- Ties the tops of two housings to the back of a hand exoskeleton's palm, so that they don't lean on their lower fixings alone.
- Datum: z = 0 on the housings' level tops, y backward from the knuckle pivot, x toward the wrist.
- Palm: flat back at y = 21, M4 threads at x = 0 and 19, z = 15.
- Gear case: M3 threads at x = 0, y = 41 and 54.
- Control case: M3 thread at x = 17, y = 54.
- A stop button's 20 mm bezel sits at x = 30, y = 78.
- Knuckle link: its drum, 22 mm in radius, turns about the pivot and reaches up to z = 1.5, past the palm's back.
- Load: a 100 N press on the button tips the control case and pulls its top backward with about 100 N.
- Yearly need: 10. It must come off for service.

This is an angle between a level face and an upright one, so I cut it from 3 mm 5052-H32 sheet and bend it once, at 3 mm inside radius. It is tumbled and anodised. The bend's outside radius of 6 mm clears the knuckle link's drum by 0.7 mm, so it mustn't be made sharper.

The pull acts at the housings' tops and the M4 screws sit 15 mm higher, which bends the upright leg: 100 N × 15 mm = 1.5 N m. That moment is reached at the screws, whose two 4.5 mm holes leave 20 mm of the 29 mm width. The section modulus there is 20 × 3²/6 = 30 mm³, and the stress 50 MPa. That is well within this alloy, which yields at about 190 MPa, and no hole weakens the bend.

The level leg ends at y = 60, just past the rear screws and clear of the button's bezel. The upright leg is 21 mm high.

Two housings and the palm each bring their own position error. The three M3 holes are therefore 3.8 mm wide, so the bracket goes on without forcing anything, and the screws then clamp it where it lies.

The model, in build123d:

```python
"""Top bracket. Ties the tops of gear case and control case to the palm; z = 0 is its seat on them."""

from build123d import *

MID_Z = 226
PALM_BACK = 21
DRIVE_Z, CHASSIS_T, BEND_R = 172, 3, 3
CASE_TOP = 67
BRACKET_X, BRACKET_BACK, BRACKET_H, TIE_HOLE, DECK_SCREWS, BOX_TIE = (-5, 24), 60, 21, 3.8, [(0, 41), (0, 54)], (17, 54)
PALM_ROW = 28
BRACKET_SCREWS = [(0, PALM_ROW), (19, PALM_ROW)]
SCREW = {3: (5.5, 2.5, 0.5, 3.4), 4: (7, 3, 0.7, 4.5), 5: (8.5, 4, 0.8, 5.5), 6: (10, 5, 1, 6.6)}
BRACKET_TIES = [*DECK_SCREWS, BOX_TIE]


def rod(d, start, way, length):
    return Solid.make_cylinder(d / 2, length, Plane(start, z_dir=way))


def outline(*points):
    """A face through the points, looking up whichever way round they run."""
    area = sum(a[0] * b[1] - a[1] * b[0] for a, b in zip(points, points[1:] + points[:1]))
    return Face(Wire.make_polygon(points if area > 0 else points[::-1]))


(x0, x1), bend = BRACKET_X, BEND_R + CHASSIS_T
with BuildPart() as part:
    with BuildSketch(Plane.YZ.offset(x0)) as side:
        add(outline((PALM_BACK, 0), (BRACKET_BACK, 0), (BRACKET_BACK, CHASSIS_T), (PALM_BACK + CHASSIS_T, CHASSIS_T), (PALM_BACK + CHASSIS_T, BRACKET_H), (PALM_BACK, BRACKET_H)))
        fillet(side.vertices().sort_by_distance((PALM_BACK, 0))[0], bend)
        fillet(side.vertices().sort_by_distance((PALM_BACK + CHASSIS_T, CHASSIS_T))[0], BEND_R)
    extrude(amount=x1 - x0)
    add([rod(SCREW[4][3], (x, PALM_BACK, z + MID_Z - DRIVE_Z - CASE_TOP), (0, 1, 0), CHASSIS_T) for x, z in BRACKET_SCREWS], mode=Mode.SUBTRACT)
    add([rod(TIE_HOLE, (*at, 0), (0, 0, 1), CHASSIS_T) for at in BRACKET_TIES], mode=Mode.SUBTRACT)

result = part.part
```
